Two blowers stand on a steel deck inside a laminar flow cabinet and press air down through it. We need the seal between blower and deck.

Taking the middle of the outlet as datum, the blower's flange is 230 x 130 mm with 5 mm corner radii. Its outlet, and the opening in the deck below, measure 170 x 90 mm. Four bolts at ±102 and ±52 mm pass through steel spacer rings, 10 mm in diameter and 2 mm high, which hold flange and deck 2 mm apart however hard the bolts are tightened.

Under the deck the pressure is up to 480 Pa higher than above it. Any leak sends air back to the blower's inlet, and that air is missing from the flow over the samples. The air is dry, filtered room air of 10 to 40 °C. The seal must come off cleanly with a blower. Please plan for 600 a year.

With the gap fixed at 2 mm by the spacers, the seal must be thicker than that and soft enough to yield without bending the flange. Foam 3 mm thick is squeezed by a third. That is the same on every cabinet, because the bolts tighten on steel and not on the foam.

The outline copies the flange, 230 x 130 mm with 5 mm corners, so it can be lined up by eye. The opening is 170 x 90 mm, the size of the outlet, and takes nothing from the air's way. This leaves a band 30 mm wide at the ends and 20 mm along the sides, ample against 480 Pa.

The four holes are 10 mm, to fit round the spacers. They hold these loose rings in place while the blower is lowered. At least 8 mm of foam remains between each hole and the outer edge.

A flat piece with one thickness suits a steel-rule die, which cuts outline, opening and holes in one stroke.

The model, in FreeCAD:

```python
"""Blower gasket."""

import FreeCAD as App
import Part
from FreeCAD import Vector

SIDES = (-1, 1)
FOAM = 3
BLOWER_SPACER = (10, 6.4)
THROAT = (170, 90)
BLOWER_FLANGE = (230, 130)
BLOWER_R = 5
BLOWER_BOLTS = [(a * 102, b * 52) for a in SIDES for b in SIDES]


def block(w, h, t, z=0):
    """Box centred on the Z axis, standing on height z."""
    return Part.makeBox(w, h, t, Vector(-w / 2, -h / 2, z))


def holes(places, d, t):
    """Round cutters through a sheet of thickness t that lies on XY."""
    return [Part.makeCylinder(d / 2, 3 * t, Vector(x, y, -t)) for x, y in places]


flat = block(*BLOWER_FLANGE, FOAM)
corners = [e for e in flat.Edges if e.BoundBox.ZLength > FOAM / 2]
flat = flat.makeFillet(BLOWER_R, corners)

opening = block(*THROAT, 3 * FOAM, -FOAM)
result = flat.cut([opening] + holes(BLOWER_BOLTS, BLOWER_SPACER[0], FOAM))
Part.show(result)
```
